This is the left half of the shell round a trainer's arm drive, which hangs before the user's chest; 300 a year. The datum is the crank shaft's axis at the centre plane, where a right half meets it; a rubber strip glued into that half has a 0.7 web, which is squeezed in the seam. A 20 mm spacer on the shaft comes out through the side, and a crank hub turns 66 out. A 120 mm motor, centred 38 toward the user and 86 down, reaches 38 out; its 56 mm encoder reaches 49. Two posts end 49 out, tapped M4: 53 back and 37 up, and 40 back and 68 down. A 62 mm neck leaves to the rear at shaft height; a fixed tube begins 103 back. A 4 mm cable leaves underneath, 18 out, through a 10 mm grommet. Hands touch it, and it is wiped daily.

A smooth shell with curves in both directions and only 300 a year points to vacuum forming: one simple tool, then a router for the edges. I use flame-retardant ABS, 3 thick after forming, with draft on the sides so that it leaves the tool.

The side face lies 56 out. Inside, that leaves 4 to the encoder; outside, 10 to the crank hub. Two conical recesses, 4 deep, bring the wall down to the posts and sink the screw heads. The shaft hole is 32, so a 6 mm ring of air surrounds the spacer, too narrow for a finger. It lies in a shallow round dish. The neck's opening is 65, 1.5 clear all round, and the rear ends 97 back, 6 before the fixed tube. The edge stops 0.25 short of the centre plane, which leaves a 0.5 seam for the strip's 0.7 web. The grommet's hole is drilled last, square to the curved underside.

CAD program (build123d, mm):

```python
"""Head cover left. X points to the rear, Y up and Z to the user's right; the crank shaft's axis lies at x = -232, y = 883, and this half below z = 0."""

import functools
import math
from itertools import accumulate
from build123d import *

ARM_AXIS = (-232, 883)
CLEAR = {3: 3.4, 4: 4.5, 5: 5.5, 6: 6.6, 8: 9}  # ISO 273
COVER_X, COVER_T, ROOM_FROM = 56, 3, -6  # half the head's width; the wall after forming; the forming tool runs on past the seam
HEAD_ROWS = [
    (-232, 977, -232, 955, 3), (-187, 968, -196, 948, 3), (-150, 937, -164, 924, 3), (-132, 885, -149, 883, 3.3), (-141, 830, -159, 836, 3.2),
    (-172, 778, -187, 790, 3.2), (-219, 738, -229, 755, 3.2), (-266, 718, -271, 737, 3.2), (-306, 713, -304, 733, 3.2), (-333, 723, -319, 740, 3.2),
    (-343, 749, -325, 755, 3.3), (-346, 795, -325, 797, 3.2), (-348, 850, -323, 848, 3), (-342, 903, -315, 894, 3), (-320, 945, -299, 929, 3), (-279, 970, -269, 949, 3),
]
LEAD_RING, LEAD_ROW = 2, 5  # the 4 mm cable leaves the left half here, underneath and between the cranks
HEAD_DISH, HEAD_DISH_DEPTH, HEAD_DISH_RIM, HEAD_HOLE = (*ARM_AXIS, 40, 40), 4, 16, 32
HEAD_POSTS = [(-179, 920), (-192, 815)]
RECESS_D, RECESS_FLOOR_D, RECESS_DEPTH = 15, 9.5, 4
COVER_GAP, SEAM_GAP = 3, 0.5  # twice the air round the neck, and the gap between the halves
NECK_FROM = -160
NECK_D = 62
CARRIER_T = 6
CARRIER_REAR = NECK_FROM - CARRIER_T
GROMMET_HOLE = 10


def polar(r, angle, about=(0, 0)):
    return about[0] + r * math.cos(math.radians(angle)), about[1] + r * math.sin(math.radians(angle))


def mirrored(part, plane=Plane.YZ):
    with BuildPart() as other:
        add(mirror(part, plane, mode=Mode.PRIVATE))
    return other.part


def knots(seam, closed):
    return [0, *accumulate((b - a).length for a, b in zip(seam, seam[1:] + seam[:1] * bool(closed)))]


def smooth(net, closed, wall=0):
    """A solid lofted through rings of points, from the seam up to a flat top. With wall: the room inside it."""
    def curve(ring):
        return Edge.make_spline(ring, periodic=bool(closed), parameters=knots(seam, closed))

    seam = net[0]
    if wall:
        middle, inner = sum(net[0], Vector()) / len(net[0]), []
        for k, ring in enumerate(net):
            spline, below, above = curve(ring), net[max(k - 1, 0)], net[min(k + 1, len(net) - 1)]
            normals = [spline.derivative_at(spline.param_at_point(p), 1).cross((p - a).normalized() + (b - p).normalized() if a != p != b else b - a).normalized() for p, a, b in zip(ring, below, above)]
            inner.append([p + n * math.copysign(wall, n.dot(middle - p)) for p, n in zip(ring, normals)])
        top = net[-1][0].Z - wall if closed != "tube" else net[-1][0].Z + 1
        net = [[p + (p - q) * ((p.Z - ROOM_FROM) / (q.Z - p.Z)) for p, q in zip(*inner[:2])], *inner[:-1], [Vector(p.X, p.Y, top) for p in inner[-1]]]
    return Solid.make_loft([Wire([curve(ring)] + ([] if closed else [Edge.make_line(ring[-1], ring[0])])) for ring in net])


def cover_net(rows):
    """Rings from the seam to the side face: a quarter superellipse between each row's two points, with draft."""
    def quarter(angle, n):
        c, s = polar(1, angle)
        size = (c**n + s**n) ** (1 / n)
        return 1 - c / size + 0.18 * s / size, s / size

    def point(row, angle):
        (inward, rise), (all_in, all_up) = quarter(angle, row[4]), quarter(76, row[4])
        return Vector(row[0] + (row[2] - row[0]) * inward / all_in, row[1] + (row[3] - row[1]) * inward / all_in, COVER_X * rise / all_up)

    return [[point(row, angle) for row in rows] for angle in (0, 9, 18, 26, 33, 40, 47, 54, 61, 68, 76)]


def dish(floor, depth, rim, wall=0):
    """The hollow round a crank, or with wall the bulge that it makes inside. Its rim blends into the floor and into the side face."""
    def ring(t):
        wave = math.pi * min(t, 1)
        rise, slope = 0.15 * t + 0.425 * (1 - math.cos(wave)), 0.15 + 0.425 * math.pi * math.sin(wave)
        more, x = polar(wall, math.degrees(math.atan2(depth * slope, rim)) - 90, (rim * t, COVER_X - depth + depth * rise))
        return Wire(Edge.make_ellipse(a + more, b + more, Plane((y, z, x), x_dir=(1, 0, 0), z_dir=(0, 0, 1))))

    y, z, a, b = floor
    return Solid.make_loft([ring(k / 6) for k in range(8)])


def recess(at, wall=0):
    slope = (RECESS_D - RECESS_FLOOR_D) / 2 / RECESS_DEPTH
    r = RECESS_FLOOR_D / 2 + wall * (math.hypot(1, slope) - slope)
    return Solid.make_cone(r, r + slope * 12, 12, Plane((*at, COVER_X - RECESS_DEPTH - wall)))


@functools.cache
def head_body(wall=0):
    """The right half of the arm head as one solid; with wall, the room in it."""
    return smooth(cover_net(HEAD_ROWS), True, wall).cut(dish(HEAD_DISH, HEAD_DISH_DEPTH, HEAD_DISH_RIM, wall)).cut(*[recess(at, wall) for at in HEAD_POSTS])


NECK_OPENING = NECK_D / 2 + COVER_GAP / 2


@functools.cache
def make_head_cover_right():
    with BuildPart() as cover:
        add(head_body())
        add(head_body(COVER_T), mode=Mode.SUBTRACT)
        split(bisect_by=Plane.XY.offset(SEAM_GAP / 2))
        with BuildSketch():
            with Locations(ARM_AXIS):
                Circle(HEAD_HOLE / 2)
            with Locations(HEAD_POSTS):
                Circle(CLEAR[4] / 2)
        extrude(amount=COVER_X + 1, mode=Mode.SUBTRACT)
        with BuildSketch(Plane.YZ.offset(CARRIER_REAR)):
            with Locations((ARM_AXIS[1], 0)):
                Circle(NECK_OPENING)
        extrude(amount=50, mode=Mode.SUBTRACT)
    return cover.part


def lead_hole():
    """On the outside of the left half, with Z outward."""
    net = [[Vector(p.X, p.Y, -p.Z) for p in ring] for ring in cover_net(HEAD_ROWS)]
    along, up = net[LEAD_RING][LEAD_ROW + 1] - net[LEAD_RING][LEAD_ROW - 1], net[LEAD_RING + 1][LEAD_ROW] - net[LEAD_RING - 1][LEAD_ROW]
    return Plane(net[LEAD_RING][LEAD_ROW], x_dir=along, z_dir=along.cross(up))


def ring(bore, d, width, start=0):
    with BuildPart() as part:
        with BuildSketch(Plane.XY.offset(start)):
            Circle(d / 2)
            Circle(bore / 2, mode=Mode.SUBTRACT)
        extrude(amount=width)
    return part.part


def point(place):
    return [round(v, 2) for v in place.position]


with BuildPart() as cover:
    add(mirrored(make_head_cover_right(), Plane.XY))
    with Locations(lead_hole()):
        Cylinder(GROMMET_HOLE / 2, 4 * COVER_T, mode=Mode.SUBTRACT)

result = cover.part
```
